A syringe pump's driving head stands outside the case on this tube, which joins it to the carriage inside. Distances run from the floor of the carriage's socket.

- **Carriage:** socket 15.06 mm across, 14 deep. Two 2.7 mm radial holes lie at 4.1 and 10.1. A 5 mm wide cable opening, 60 degrees round from them, runs from 6.1 to the socket's mouth.
- **Head:** a bore from 172 to 184, 14.9 mm at its narrowest. A crank turns beyond 188.5.
- **Case bush:** 15.2 mm bore with a 15 x 1.5 O-ring in a 17.5 mm groove. The tube enters it carriage end first and slides 122 mm.
- **Inside:** a 5 mm square rod that turns, and a flat cable 3.1 mm wide. The cable has no plug and already hangs out of the tube when the tube enters the carriage.

The plunger pushes the head outward with 100 N, 43 mm off the tube's axis, with up to 126 mm of tube free beyond the bush. Staff wipe it daily with ethanol or bleach. 10,000 a year.

The off-centre push decides the section. A 15 mm tube with a 10 mm bore sees 4,270 N mm / 266 mm³ = 16 N/mm² between head and carriage. Stiffness matters more: 4,270 x 126 / (193,000 x 1,994) = 0.0014 rad, which moves the plunger's contact point back by 0.06 mm. The bore also passes the square rod, 7.1 mm over its corners, and leaves room for the cable.

I turn it from 316 tube, because bleach reaches it every day, and mill the cable slot.

The slot is 5 mm wide and open at the carriage end, so the cable that already hangs out of that end can be laid in. It stops at 11.1 mm and forms a closed window with the carriage's own opening. Two M2.5 threads beside it take screws through the carriage.

At the head end a circlip groove starts at 184 mm. The clip stops the head from being pushed off. A 20 degree lead-in, 2 mm long, keeps the tube's end face from cutting the O-ring. The slot and the two threads pass through the ring as well, and sharp outer edges there could nick it: the ring is 17.5 - 3 = 14.5 mm inside, so it drops up to 0.25 mm into them. The slot's outer edges are therefore rounded by 0.5 mm, which runs out in the lead-in, and both threads are countersunk to 3.5 mm, all free of burrs. The countersinks are 0.5 mm deep and leave each screw 2 mm of thread, over four turns.

CAD program (CadQuery, mm):

```python
"""Drive tube."""

from math import radians, tan
import cadquery as cq

TUBE_D = 15
TUBE_WALL = 2.5
HEAD_X = 136
HEAD_OUT = 106
RIGHT_X = 78
PLATE = 3
POCKET_L = 12.4
CARRIAGE_L = 29.4
CARRIAGE_X = RIGHT_X - HEAD_OUT - CARRIAGE_L
LOCK_ANGLE, LOCK_W, WIRE_ANGLE, WIRE_W, WIRE_D = -140, (19.5, 25.5), 160, 24, 5
TUBE_X = CARRIAGE_X + POCKET_L + PLATE
TUBE_IN = 8.5
TUBE_L = HEAD_X + TUBE_IN - TUBE_X
LEAD_IN = 20
TUBE_LEAD = 2
COLLAR_H = 6

TUBE_GROOVE = (14.3, TUBE_L - TUBE_IN + COLLAR_H, TUBE_L - TUBE_IN + COLLAR_H + 1.1)
TUBE_TURN, TUBE_SLOT = WIRE_ANGLE - 90, CARRIAGE_X + WIRE_W - TUBE_X
TUBE_TAPS = [(0, CARRIAGE_X + w - TUBE_X) for w in LOCK_W]
SLOT_EDGE, TAP_SINK = 0.5, 3.5  # rounding and countersinks that spare the O-ring

outer, bore = TUBE_D / 2, TUBE_D / 2 - TUBE_WALL
groove_d, groove_z0, groove_z1 = TUBE_GROOVE

tube = (
    cq.Workplane("XZ")
    .polyline([
        (bore, 0),
        (outer, 0),
        (outer, groove_z0),  # DIN 471
        (groove_d / 2, groove_z0),
        (groove_d / 2, groove_z1),
        (outer, groove_z1),
        (outer, TUBE_L - 0.4),
        (outer - 0.4, TUBE_L),
        (bore, TUBE_L),
    ])
    .close()
    .revolve(360, (0, 0), (0, 1))
)

# Through one wall of the tube, out to the open end.
cable_slot = (
    cq.Workplane("XZ", origin=(0, 3, 0))
    .center(0, TUBE_SLOT - 15)
    .slot2D(30 + WIRE_D, WIRE_D, 90)
    .extrude(-9)
)

# The slot's edges on the outside of the tube.
slot_rim = cq.selectors.BoxSelector((-WIRE_D, outer - 1, 1), (WIRE_D, outer, TUBE_SLOT + WIRE_D))

# Cut after the slot's edges are rounded, so that the rounding runs out in it.
lean = tan(radians(LEAD_IN))
lead_in = (
    cq.Workplane("XZ")
    .polyline([
        (outer - (TUBE_LEAD + 1) * lean, -1),
        (outer + lean, TUBE_LEAD + 1),
        (outer + lean, -1),
    ])
    .close()
    .revolve(360, (0, 0), (0, 1))
)

# M2.5
taps = (
    cq.Workplane("YZ", origin=(4, 0, 0))
    .pushPoints(TUBE_TAPS)
    .circle(2.5 / 2)
    .extrude(5)
    .rotate((0, 0, 0), (0, 0, 1), LOCK_ANGLE - TUBE_TURN)
)

# Countersinks of 90 degrees, drawn on past the tube's surface.
sink = TAP_SINK / 2
sinks = (
    cq.Workplane("XY")
    .newObject([
        cq.Solid.makeCone(0, sink + 0.5, sink + 0.5, cq.Vector(outer - sink, 0, z), cq.Vector(1, 0, 0))
        for _, z in TUBE_TAPS
    ])
    .rotate((0, 0, 0), (0, 0, 1), LOCK_ANGLE - TUBE_TURN)
)

result = (
    tube.cut(cable_slot)
    .edges(slot_rim)
    .fillet(SLOT_EDGE)
    .cut(lead_in)
    .cut(taps)
    .cut(sinks)
)
```
